Two of these clamp a vitrified stone, 114.3 mm across with a 16 mm bore, and turn it by friction with 1.7 Nm, forwards or in reverse. Each presses on the stone through a 41 mm blotter. The shaft is 15.9 mm thick there, with a flat 7.1 mm from its axis; 4 mm from the blotter's face stands either a fixed 20 mm collar or a nut, 21 mm across flats. Reversing must not loosen that nut, and the brittle stone must not be pressed near its bore. Always wet in use. 40,000 a year.

A vitrified wheel wants flanges at least a third of its diameter, 38.1 mm here, so this one is 40 mm across. It is stamped from 3 mm stainless steel 304, which water does not rust.

A 1 mm dish lifts the middle off the stone. Only the ring between 13 and 20 mm radius presses, well away from the bore, while collar or nut bears on the raised middle, 4 mm from the blotter.

The hole has a flat that follows the shaft's with 0.1 mm of play. The flange therefore cannot turn under the nut, whichever way the stone runs.

At a mean radius of 16.5 mm, 1.7 Nm is 103 N. Shared by two flanges at a friction of 0.2, that needs only about 260 N of clamping, which a hand-tightened spanner far exceeds.

The model, in OpenSCAD:

```openscad
// Flange.

$fn = 96;

STONE_BORE = 16;
FLANGE_D = 40;
FLANGE_T = 3;
DISH_D = 24;
DISH = 1;
SEAT_FLAT = 7.1;
eps = 0.01;

module flange_hole() {
    r = STONE_BORE / 2 + 0.05;
    flat = SEAT_FLAT + 0.1;
    intersection() {
        circle(r);
        translate([-r - 1, flat - 2 * r - 1]) square(2 * r + 2 - 1 + [0, 0][0] + 0) ;
        translate([-2 * r, flat - 4 * r]) square(4 * r);
    }
}

dish = [[FLANGE_D / 2, 0], [DISH_D / 2 + DISH, 0], [DISH_D / 2, DISH], [0, DISH]];

module flange() {
    difference() {
        rotate_extrude()
            polygon(concat(
                [for (i = [len(dish) - 1 : -1 : 0]) dish[i]],
                [for (p = dish) p + [0, FLANGE_T]]
            ));
        translate([0, 0, -eps])
            linear_extrude(DISH + FLANGE_T + 2 * eps) flange_hole();
    }
}

flange();
```
